- Guides a hand-moved tailstock along a slotted aluminium bed, and sets its direction.
- Datum: rear edge of the tailstock's foot (x = 0), top of the bed (z = 0).
- Bed slot: 6.03 mm wide between lips 3 mm deep.
- Foot: 45 mm long, 12 mm thick. A groove in its underside, centred over the slot, is 16 mm wide and 4 mm deep, starts at x = 1.8 with corners of 4 mm radius and is open to the front. M4 screws come down through it at x = 21 and 39.
- The foot alone must bear on the bed when clamped.
- The tailstock has its centre of mass at about x = 58 and must not tip when eased.
- Hands push it up to 75 mm beside the slot, and draw it back until its foot stands 20 mm out over the bed's end; dry friction 0.45.
- Chuck jaws swing low over the bed from x = 90.
- The tailstock is set in line once, at assembly.
- Quantity: 300 a year.

Length comes first. A guide locks when pushed further aside than L / (2 x 0.45), so 75 mm asks for at least 68 mm. The foot 20 mm out over the bed's end sets the size: an 84 mm tongue would guide there on only 65 mm of its rib, for a limit of 72 mm, 3 mm short of the need. At 87 mm, 68 mm guides there, and the limit is just over 75 mm. With the whole rib in the slot, 85 mm guides between the chamfers, and the limit is 94 mm. The tongue ends at x = 89, past the centre of mass at 58 and 1 mm short of the jaws.

The rib is 5.98 mm wide, for 0.05 mm of play, and 3 mm deep. Its ends are chamfered 1 mm to enter the slot. The flange is 15.6 mm wide in the 16 mm groove, and that 0.4 mm is the room in which the tailstock is clocked true before screws and retaining compound fix it. At 3.9 mm thick the flange stays 0.1 mm off the bed, so clamping loads only the foot. With flange thickness and groove depth at the general 0.1 mm either way, the flange could stand 0.1 mm proud of the foot. Its thickness is therefore held to 0.04 mm either way, and the foot's designer is asked to hold the groove's 4 mm depth as closely; at worst 0.02 mm of the gap is then left.

Both M4 threads run through flange and rib, 6.9 mm in all. C45 flat bar keeps its edges against a sliding slot. Rib, sole and flanks are milled in one set-up, which keeps them parallel, and the piece is blackened.

The model, in CadQuery:

```python
"""Guide tongue. x = 0 is its rear end, 2 mm ahead of the foot's rear edge; z = 0 is the underside of its flange, 0.1 mm above the bed."""

import cadquery as cq

TONGUE_X, TONGUE_L, TONGUE_R = 2, 87, 4  # it reaches out under the chuck, and props the tailstock while its screws are eased
GROOVE_W, GROOVE_DEEP = 16, 4  # the tongue lies in this, under the foot
TONGUE_PLAY, TONGUE_LIFT = 0.4, 0.1  # room to set the tailstock in line; only the foot is clamped on the bed
TONGUE_W, TONGUE_T = GROOVE_W - TONGUE_PLAY, GROOVE_DEEP - TONGUE_LIFT  # thickness is held to 0.04 either way; the foot's designer is asked to hold the groove's depth as closely
TONGUE_RIB = (5.98, 3)
TONGUE_SCREWS = (21, 39)

RIB_EDGE = 1

rib = (
    cq.Workplane("XY", origin=(0, 0, -TONGUE_RIB[1]))
    .box(TONGUE_L, TONGUE_RIB[0], TONGUE_RIB[1], centered=(False, True, False))
    .edges("|Z")
    .chamfer(RIB_EDGE)
)

tongue = (
    cq.Workplane("XY")
    .box(TONGUE_L, TONGUE_W, TONGUE_T, centered=(False, True, False))
    .edges("|Z")
    .fillet(TONGUE_R)
    .union(rib)
    .faces(">Z")
    .workplane(origin=(0, 0, 0))
    .pushPoints([(x - TONGUE_X, 0) for x in TONGUE_SCREWS])
    .hole(4)
)

result = tongue
```
